- Carries a small gearmotor inside a dry, round camera head. There are two such places, one above the other.
- Datum: the head's upright axis.
- Motors: both have a 10 mm boss and two M2 threads, 8.5 mm to either side of the shaft. The pan motor's shaft is at (0, -22) mm, the tilt motor's at (0, 18).
- Supports: four M3 pillars at (±20, ±20).
- Housing: 67 mm bore, and the plate must slide through it.
- Wires run down near the axis in a bush 12 mm across.
- Load: the tilt drive's worm pushes with up to 455 N against the plate round its shaft.
- 40 a year.

Both places share the pillars and the bore, so one plate with holes for either motor serves both. That keeps it to a single laser-cut part with no bends.

It is a 66.4 mm disc, 0.3 mm clear of the bore all round. Each shaft position has a 10.2 mm hole for the boss and two of 2.4 mm for the screws. A 12.2 mm hole takes the wires' bush. It sits 2 mm off the axis, midway between the motors, which leaves 8.8 mm of metal on each side.

The worm's thrust sets the thickness. It acts close to the line between two pillars 40 mm apart: 455 × 40 / 4 = 4.55 N·m. About 19 mm of plate is left beside the holes there, and at 3.04 mm thick that gives roughly 155 MPa, four fifths of the 193 MPa that 5052-H32 typically yields at. It holds, but with only a fifth to spare. The inside is dry, so the metal stays bare.

The part in FreeCAD (millimetres):

```python
"""Motor plate. It takes either motor."""

import FreeCAD as App
import Part
from FreeCAD import Vector

CLEAR = {2: 2.4, 3: 3.4, 4: 4.5, 5: 5.5, 6: 6.6, 8: 9}
SHEET = 3.04


def grid(xs, ys):
    return [(x, y) for x in xs for y in ys]


def pm(v, about=0):
    return about - v, about + v


MODULE = 0.8
PAN_TEETH = 38
PINION_TEETH = 17
WHEEL_TEETH = 33
WORM_D = 9.6
PINION_Y, WORM_Y = -MODULE * (PAN_TEETH + PINION_TEETH) / 2, (MODULE * WHEEL_TEETH + WORM_D) / 2
GEARMOTOR_SCREW = 8.5
PILLAR_AT = grid(pm(20), pm(20))
CHASSIS_D = 66.4
CHASSIS_BUSH = (0, -2)


def chassis_plate(*holes):
    plate = Part.makeCylinder(CHASSIS_D / 2, SHEET)
    drills = []
    for points, d in ((PILLAR_AT, CLEAR[3]), *holes):
        for x, y in points:
            drills.append(Part.makeCylinder(d / 2, SHEET + 2, Vector(x, y, -1)))
    return plate.cut(drills)


result = chassis_plate((grid((0,), (PINION_Y, WORM_Y)), 10.2), (grid(pm(GEARMOTOR_SCREW), (PINION_Y, WORM_Y)), CLEAR[2]), ([CHASSIS_BUSH], 12.2))
Part.show(result)
```
